Three motor controllers sit in a column on a metal plate that takes their heat away. Design one piece that presses all three on it.

- Heights are from the hull's axis. Controllers: centred at 33, 14 and -20 mm, each 16 mm high and 30 mm wide, standing 6 mm off the plate. Their ends rise 2 mm more and leave a channel 8.4 mm wide down the middle.
- Plate: 3 mm thick, M3 threads at 47, -3 and -34 mm, in line with the channels. M3 x 12 screws are used throughout and may stand out at the back by 0.5 mm at most.
- All three must be pressed, whatever the small differences in the parts.
- Dry air inside a closed hull, up to about 50 °C.
- Four a year.

One bar in the channels can hold all three, and the screws already stand in that line. I print it solid in PETG, lying on its back: 90 mm long and 8 mm wide, to fit a channel of 8.4.

The bar is 8.6 mm thick, with a pocket 16.4 mm long over each controller. That leaves 3 mm of plastic across the lowest one and 2 mm across the upper two, thin enough to flex. Between the pockets, feet reach down towards the plate but stop 0.4 mm short. As the screws draw the feet down, the bar bends over the lowest controller and presses it directly, and presses the upper two through foam. The 0.4 mm takes up differences in height. The feet also keep the controllers from sliding along the plate.

With the bar's back 9 mm off the plate, and 3 mm of plate, an M3 x 12 screw uses the plate's whole thread and stands out at its back by 0.4 mm at most. The pressure is lowest on the upper two controllers, whose screws are 50 mm apart. Lying directly on these two, the bar would bow up between those screws by some 0.2 mm as its end foot is drawn down. It would press each only along its outer edge, and the rest might lie loose on the plate. So the upper two pockets are 1 mm deeper, and each takes a piece of soft silicone foam, 16 x 8 mm and 1 mm thick, which presses the controller over its whole height. The foam just touches the controller when the bar is laid on, and the feet's 0.4 mm then squeezes it by 40 %. At about 50 kPa that is some 6 N on each controller. The 2 mm of plastic gives by little more than 0.1 mm under it, so the foam stays squeezed by over a quarter everywhere. Pockets only 0.5 mm deeper would leave the foam 0.1 mm and crush it solid.

The part in OpenSCAD (millimetres):

```openscad
// ESC clamp. Heights from the hull's axis run along y; z is the distance off the plate.

$fn = 96;

CLEAR_3 = 3.4;
ESC = [30, 16, 6];
ESC_Z = [33, -20, 14];
ESC_CLAMP_Z = [47, -3, -34];
ESC_CLAMP_W = 8;
ESC_CLAMP_T = 3;
ESC_FOAM_T = 1;  // soft silicone foam over the upper two controllers; the feet's 0.4 squeezes it

module rounded_rectangle(size, r) {
    offset(r) square([size[0] - 2 * r, size[1] - 2 * r], center = true);
}

module pocket(height) {
    translate([-ESC[0] / 2, -(ESC[1] + 0.4) / 2, 0])
        cube([ESC[0], ESC[1] + 0.4, height]);
}

difference() {
    translate([0, (ESC_CLAMP_Z[0] + ESC_CLAMP_Z[2]) / 2, 0.4])  // stands 0.4 off the plate, so that it presses the controllers
        linear_extrude(ESC[2] + ESC_CLAMP_T - 0.4)
            rounded_rectangle([ESC_CLAMP_W, ESC_CLAMP_Z[0] - ESC_CLAMP_Z[2] + 9], 2);

    for (z = ESC_Z)
        translate([0, z, 0])
            pocket(ESC[2] + (z > ESC_CLAMP_Z[1] ? ESC_FOAM_T : 0));  // the upper two pockets are deeper, for the foam

    for (z = ESC_CLAMP_Z)
        translate([0, z, 0])
            cylinder(h = ESC[2] + ESC_CLAMP_T + 1, d = CLEAR_3);
}
```
